Seal a round aluminium lid on top of a plastic oil tank. The oil splashes but is not under pressure.

- Datum: the lid's centre. The tank's opening is 96 mm across and the lid 144 mm.
- Six brass inserts on a 122 mm circle stand in the tank's top. Each has a flange 10 mm across and 2 mm high, and the lid is screwed down onto these flanges.
- So the gap to be sealed is 2 mm, fixed by the brass.
- The moulded top is slightly uneven, and its flat part is 138 mm wide.
- Mineral oil up to 60 °C, rain and washing from outside.
- The lid comes off for service, and the seal should go back on.
- 60 a year, one for each tank.

An uneven moulded surface and a fixed 2 mm gap call for something soft and thick. I use closed-cell nitrile foam, 3 mm thick. The lid squeezes it by a third, enough to follow the surface, and the brass flanges stop the screws from crushing it. Closed cells keep oil from wicking through.

The ring is 96 mm inside, flush with the opening, and 140 mm outside, 2 mm within the lid's edge. At two places it passes the tank's flat by 1 mm, which the soft foam takes up. Six holes of 10.5 mm clear the flanges, so the foam is not pinched on them. They leave nearly 8 mm of unbroken foam on the oil's side and almost 4 mm outside.

It is cut by water jet from sheet. A laser is ruled out: most closed-cell nitrile foam is blended with PVC, which gives off hydrogen chloride when it burns. At 60 a year a cutting die would save nothing, and the holes come out in the same pass as the outline.

The model, in OpenSCAD:

```openscad
// Tank gasket.

$fn = 192;

FILTER_BOSS = 144;
FILTER_OPENING = 96;
FILTER_SCREWS = 122;
INSERT_RIM = 10;
FOAM_T = 3;
eps = 0.01;

// A plain ring, by its diameters.
module ring(inner, outer, low, high) {
    translate([0, 0, low])
        difference() {
            cylinder(d = outer, h = high - low);
            translate([0, 0, -eps])
                cylinder(d = inner, h = high - low + 2 * eps);
        }
}

difference() {
    ring(FILTER_OPENING, FILTER_BOSS - 4, 0, FOAM_T);
    for (k = [0:5])
        rotate([0, 0, 60 * k])
            translate([FILTER_SCREWS / 2, 0, -eps])
                cylinder(r = INSERT_RIM / 2 + 0.25, h = FOAM_T + 2 * eps);
}
```
